- Two of these, joined end to end, form the ring that closes the top of a satellite's solar shell and ties it to a platform inside. Four a year.
- Heights count from the platform's top face, radii from the spin axis.
- Platform: outside radius 1,015 mm, with 16 evenly spaced M5 threads on radius 1,003. The first lies 11.25 degrees from the ring's joint.
- Shell: a sandwich wall whose skins end at height 0. The space between them runs from radius 1,039.5 to 1,048.5, and the core stops 12 mm lower. Solar cells outside reach radius 1,050.
- Both skins must be bonded to the ring and earthed through it. The first screw of each half also clamps the eye of an earthing braid, 10 mm wide, on the ring's top face.
- Load: the 26 kg shell pushes down under 11 g at the end of the apogee motor's burn, 2.8 kN in all.

The ring has to reach from the platform's screws out to both skins. Its flange starts at radius 995 mm, which leaves 5 mm of metal inside the 5.5 mm screw holes, and is 3 mm thick. With the whole 2.8 kN hung outside the platform's edge, the flange bends at (0.44 N/mm × 29 mm) / (3² / 6) = 9 MPa.

The outer 10 mm are 6 mm thick and cover the wall's end out to the cells. Two fins, 1.2 mm thick and 12 mm deep, stand in the space that the core leaves, with 0.1 mm to each skin for the adhesive. This is a silver-filled epoxy, since a plain one would insulate the skins from the ring.

The section is the same all round, so it is rolled to half a ring in 6061 and then drilled. Two halves are easier to roll and handle than a closed ring over two metres wide. White paint covers it, except on the fins and the earthing seats.

CAD program (CadQuery, mm):

```python
"""End rim."""

import cadquery as cq

SEAM_AZ = 3.5  # azimuth of the ring's joint, where this half starts
DRUM_R = 1050
CELL_T = 1
SHELL_SKIN, SHELL_CORE = 0.5, 9
SHELL_R = DRUM_R - CELL_T - 2 * SHELL_SKIN - SHELL_CORE  # inside
RIM_T, END_RIM_W, END_RIM_T, END_RIM_EDGE, RIM_BOLT_R, RIM_BOLTS = 6, 55, 3, 10, 1003, 16
FIN_T = 1.2
FIN_H = 12
BOND_LINE = 0.1


def fins(root, way):
    """The corners of a rim's two fins, which lie against the skins, from outside inward."""
    inner, outer, tip = SHELL_R + SHELL_SKIN + BOND_LINE, SHELL_R + SHELL_SKIN + SHELL_CORE - BOND_LINE, root + way * FIN_H
    return [corner for r in (outer, inner + FIN_T) for corner in ((r, root), (r, tip), (r - FIN_T, tip), (r - FIN_T, root))]


END_RIM = [(DRUM_R - END_RIM_W, 0), *fins(0, -1)[::-1], (DRUM_R, 0), (DRUM_R, RIM_T), (DRUM_R - END_RIM_EDGE, RIM_T), (DRUM_R - END_RIM_EDGE, END_RIM_T), (DRUM_R - END_RIM_W, END_RIM_T)]
END_RIM_HOLES = (
    cq.Workplane("XY")
    .polarArray(RIM_BOLT_R, 180 / RIM_BOLTS, 360 / RIM_BOLTS, RIM_BOLTS // 2, fill=False)
    .circle(5.5 / 2)
    .extrude(END_RIM_T + 1)
)

result = (
    cq.Workplane("XZ")
    .polyline(END_RIM)
    .close()
    .revolve(180, (0, 0, 0), (0, 1, 0))
    .cut(END_RIM_HOLES)
    .rotate((0, 0, 0), (0, 0, 1), SEAM_AZ)
)
```
